Three finger drives in each hand need this first gear, so we make 75 a year. It brings the gearmotor's torque, 0.3 N m rated and 0.45 N m at peak, to a wheel beside it.

All distances run outward from the face of the gear plate:

- The motor shaft is 3 mm thick and ends at 8 mm. Its 0.4 mm flat begins at 1.3 mm and runs to the end.
- The wheel has 32 teeth, module 0.5, 20 degrees. Its teeth lie from 1 to 4 mm, and its axis is 15 mm from the motor's.
- A ball bearing, 5 x 8 x 2.5 mm, stands from 4.5 to 7 mm to keep tooth load off the gearhead. Its 2 mm bridge begins at 4.4 mm, with a bore of 8 mm.

There is no access for a screw from the side once the bridge is on. The bearing's rings may be bonded.

Centres of 15 mm and a 32-tooth wheel of module 0.5 leave 28 teeth for the pinion. At the peak, 0.45 N m on a 7 mm pitch radius is 64 N. Over 3 mm of width, with a form factor of 0.35, the tooth root sees 64 / (3 x 0.5 x 0.35) = 122 MPa.

The pinion's own hub is the bearing journal, 4.98 mm thick. Round a 3 mm shaft that leaves a wall of only 1 mm, so I choose 303 stainless, which also turns and hobs well.

A D-shaped bore, broached right through, carries the torque on the shaft's flat. The thin hub has no room for a set screw. Instead a 5.8 mm collar, 0.5 mm long, meets the bearing's inner ring. That ring is bonded to the journal and the outer one to the bridge, which keeps the pinion in place both ways. The collar also holds the teeth 0.4 mm clear of the bridge. Both mouths of the bore are widened to 3.2 mm, 0.4 mm deep. The one at the teeth leads the shaft in and clears the last 0.3 mm of its round part, where the flat hasn't begun.

The model, in CadQuery:

```python
"""Motor pinion. z = 0 is the teeth's inner face, 1 mm out from the gear plate, and z points outward.
GEAR_X and BRIDGE_X count from the plate's face, with outward negative."""

import math
import cadquery as cq

LEAD = 0.3  # lead-in chamfer
GLUE_GAP = 0.02
MOTOR_SHAFT_D = 3
SHAFT_FLAT = 0.4
MODULE = 0.5
BACKLASH = 0.05
GEAR_W = 3
GEAR_HUB_L = 4
GEAR_X = -1
PINION_TEETH = 28
GEAR_MOUTH = (3.2, 0.4)
MF85 = (5, 8, 2.5, 9.2)
FLANGE_T = 0.6
PINION_JOURNAL = MF85[0] - GLUE_GAP  # rings this thin bear no press fit
BRIDGE_X = (-6.4, -4.4)
PINION_COLLAR = GEAR_X - (BRIDGE_X[0] + MF85[2] - FLANGE_T)


def d_section(d, flat):
    """A round with a flat on its +x side: the bore for a shaft that has that flat."""
    x = d / 2 - flat + GLUE_GAP / 2
    y = math.sqrt((d / 2) ** 2 - x**2)
    return cq.Workplane("XY").moveTo(x, -y).lineTo(x, y).threePointArc((-d / 2, 0), (x, -y)).close()


def teeth(count, backlash=BACKLASH):
    """The outline of a 20 degree involute spur gear, a tooth on +x."""
    pitch_r = MODULE * count / 2
    base_r, root_r, tip_r = pitch_r * math.cos(math.radians(20)), pitch_r - 1.25 * MODULE, pitch_r + MODULE

    def involute(r):
        a = math.acos(min(base_r / r, 1))
        return math.tan(a) - a

    def point(k, r, side):
        half = (math.pi * MODULE / 2 - backlash) / (2 * pitch_r) + involute(pitch_r) - involute(r)
        a = 2 * math.pi * k / count + side * half
        return r * math.cos(a), r * math.sin(a)

    sketch = cq.Workplane("XY").moveTo(*point(0, base_r, -1))
    for k in range(count):
        sketch = (
            sketch.threePointArc(point(k, pitch_r, -1), point(k, tip_r, -1))
            .lineTo(*point(k, tip_r, 1))
            .threePointArc(point(k, pitch_r, 1), point(k, base_r, 1))
            .lineTo(*point(k, root_r, 1))
            .lineTo(*point(k + 1, root_r, -1))
            .lineTo(*point(k + 1, base_r, -1))
        )
    return sketch.close()


def cut_gear_bore(body):
    """The flat in the bore carries the torque."""
    length = GEAR_W + GEAR_HUB_L
    body = body.cut(d_section(MOTOR_SHAFT_D, SHAFT_FLAT).extrude(length))
    mouth_d, mouth_depth = GEAR_MOUTH
    for z in (0, length - mouth_depth):
        body = body.cut(cq.Workplane("XY", origin=(0, 0, z)).circle(mouth_d / 2).extrude(mouth_depth))
    return body


d, end = PINION_JOURNAL, GEAR_W + GEAR_HUB_L
collar_r = (MF85[0] + 0.8) / 2
hub = (
    cq.Workplane("XZ")
    .polyline(
        [
            (0, GEAR_W),
            (collar_r, GEAR_W),
            (collar_r, PINION_COLLAR),
            (d / 2, PINION_COLLAR),
            (d / 2, end - LEAD),
            (d / 2 - LEAD, end),
            (0, end),
        ]
    )
    .close()
    .revolve(360, (0, 0), (0, 1))
)

result = cut_gear_bore(teeth(PINION_TEETH).extrude(GEAR_W).union(hub))
```
